Wire has to turn round the front end of each stator tooth without touching steel. Design the piece it turns on. Twelve go in a motor, 1.2 million a year.

Datum: the stack's end face, with radii from the motor's axis. The tooth is 2.8 mm wide, and the winding space runs from 11.1 to 15.6 mm radius. A polyester film, 0.125 mm thick, lines the slot and runs on up beside the tooth to the edge on which the wire turns. The end sheets have two 1.2 mm holes, 1.5 mm deep, on the tooth's centre line at 12 and 15 mm radius. Above the turning edge the coil builds up 1.1 mm at its inner end and 2.1 mm at its outer end.

The rotor, 20 mm in diameter, passes inside; the housing's bore is 34.4 mm. The next tooth's piece stands 30 degrees away. A wall lies 6.2 mm above the stack.

Where the film ends, keep 2 mm or more between wire and steel: every motor is tested at 1500 V. The winding runs at about 100 °C.

It is half a bobbin: a saddle between two cheeks. Glass-filled PBT insulates, stands 100 °C and moulds quickly, which matters at 1.2 million a year.

The saddle is as wide as the tooth, 2.8 mm, so the wire runs straight up from the slot. It is 2.4 mm high, and the slot's film lies against its flanks up to the top. Over the film's edge and down behind it, the wire is 2.5 mm from the steel (0.1 + 2.4), which gives the asked distance; without the film it would touch the tooth. The saddle's top edges have 0.5 mm radii for the wire to bend over.

The cheeks stand 0.4 mm above the coil: the inner one is 3.9 mm high (2.4 + 1.1 + 0.4), the outer one 4.9 (2.4 + 2.1 + 0.4), still 1.3 mm below the wall. The inner cheek is 4.4 mm wide and starts at 10.3 mm radius, 0.3 outside the rotor. The outer one is 7.6 mm wide and ends on a 34.2 mm circle; 0.7 mm stays free to its neighbour.

Two tapered pegs, 1.1 mm thick and 1.3 long, set the piece on the tooth. All of it draws from the face on the stack.

CAD program (CadQuery, mm):

```python
"""Front insulator. Half a bobbin, standing on a tooth's end at z = 0: a saddle between two cheeks, and two pegs below."""

import math

import cadquery as cq

DRAFT = 2
STATOR_ID = 20.6
TOOTH_W = 2.8
SHOE_BACK = 11.1
SLOT_BACK = 15.6
PEG_RADII = (12, 15)
PEG_D = 1.1
PEG_L = 1.3
INSULATOR_D = 34.2
SADDLE_H, SADDLE_R = 2.4, 0.5  # the wire bends over the saddle: 2.5 of creepage to the steel
INNER_CHEEK_W, INNER_CHEEK_H = 4.4, 3.9
OUTER_CHEEK_W, OUTER_CHEEK_H = 7.6, 4.9
PEGS = [(r, 0) for r in PEG_RADII]

saddle = (
    cq.Workplane("XY", origin=(SHOE_BACK - 0.2, 0, 0))
    .box(SLOT_BACK - SHOE_BACK + 0.4, TOOTH_W, SADDLE_H, centered=(False, True, False))
    .edges("|X and >Z")
    .fillet(SADDLE_R)
)

inner_cheek = (
    cq.Workplane("XY")
    .center((SHOE_BACK + STATOR_ID / 2) / 2, 0)
    .rect(SHOE_BACK - STATOR_ID / 2, INNER_CHEEK_W)
    .extrude(INNER_CHEEK_H, taper=DRAFT / 4)
)

corner_x = math.sqrt((INSULATOR_D / 2) ** 2 - (OUTER_CHEEK_W / 2) ** 2)
outer_cheek = (
    cq.Workplane("XY")
    .moveTo(SLOT_BACK, -OUTER_CHEEK_W / 2)
    .lineTo(corner_x, -OUTER_CHEEK_W / 2)
    .threePointArc((INSULATOR_D / 2, 0), (corner_x, OUTER_CHEEK_W / 2))
    .lineTo(SLOT_BACK, OUTER_CHEEK_W / 2)
    .close()
    .extrude(OUTER_CHEEK_H, taper=DRAFT / 4)
)

pegs = cq.Workplane("XY").pushPoints(PEGS).circle(PEG_D / 2).extrude(-PEG_L, taper=DRAFT)

result = saddle.union(inner_cheek).union(outer_cheek).union(pegs)
```
